Under a palletizer's cantilever beam, a support is wanted from the lower corner of the lift plate out to the beam.

- The beam is a stainless 304 tube, 200 high, 4 mm wall. Its underside lies 175 mm above the lift plate's lower edge.
- The beam's back face stands 10 mm in front of the lift plate's face. The part is welded to the beam and screwed to the plate.
- The lift plate has two M10 threads, 18 mm in from its side edge and 18 and 48 mm above its lower edge.
- Cartons and a pallet station pass below: nothing may hang lower than the lift plate, nor below the beam farther out than 450 mm from the plate's edge.
- The beam's root moment is 2.0 kN m when ramping. Its upper root screws lie 364 mm above the middle of the M10 pair.
- Damp wiping, no paint. Make 20 a year.

If this piece took the whole root moment, it would push with 2.0 / 0.364 = 5.5 kN horizontally, or about 6.1 kN along a 25° slope. A strip 56 × 10 then sees 11 MPa. As it is pushed, buckling decides: it is free over 414 mm at most, and even with hinged ends it would bow out only at π² × 200 000 × 4667 / 414² = 54 kN, over eight times the push. So a plain plate is enough and no tube or rib is needed.

The 10 mm thickness fills the gap between beam and lift plate exactly: one flat piece lies against both. It is laser-cut from 304, to weld to the beam without paint.

The slope starts at the plate's lower corner and runs 490 mm. Its end laps the beam's back face by up to 83 mm, which gives long weld edges. At the heel the strip widens into a foot 38 mm wide behind the plate's edge, with two 11 mm holes for the M10 screws.

The part in CadQuery (millimetres):

```python
"""Brace. x counts from the lift plate's middle, with the beam running out toward -x; z counts from the beam's mid-height; y = 0 is the beam's back face."""

import math
import cadquery as cq

CLEAR = {4: 4.5, 5: 5.5, 6: 6.6, 8: 9, 10: 11, 12: 13.5, 16: 17.5, 20: 22}
edge_break = 0.3  # of the cut edges that a hand meets, on pieces too large for the tumbler
lift_w = 370
lift_low = -275
root_t = 10
brace_w, brace_angle, brace_l, brace_foot, brace_screws = 56, 25, 490, 38, [(-167, -257), (-167, -227)]

a = math.radians(brace_angle)
run = cq.Vector(-math.cos(a), math.sin(a))
across = cq.Vector(math.sin(a), math.cos(a)) * brace_w
heel = cq.Vector(-lift_w / 2, lift_low)
rise = brace_w / math.cos(a)
corners = [
    heel,
    heel + cq.Vector(brace_foot, 0),
    heel + cq.Vector(brace_foot, rise + 4),
    heel + cq.Vector(-4 / math.tan(a), rise + 4),
    heel + run * brace_l + across,
    heel + run * brace_l,
]

brace = (
    cq.Workplane("XZ")
    .polyline([(c.x, c.y) for c in corners])
    .close()
    .extrude(root_t)
    .faces("|Y")
    .edges()
    .chamfer(edge_break)
)
holes = cq.Workplane("XZ").pushPoints(brace_screws).circle(CLEAR[10] / 2).extrude(root_t)

result = brace.cut(holes)
```
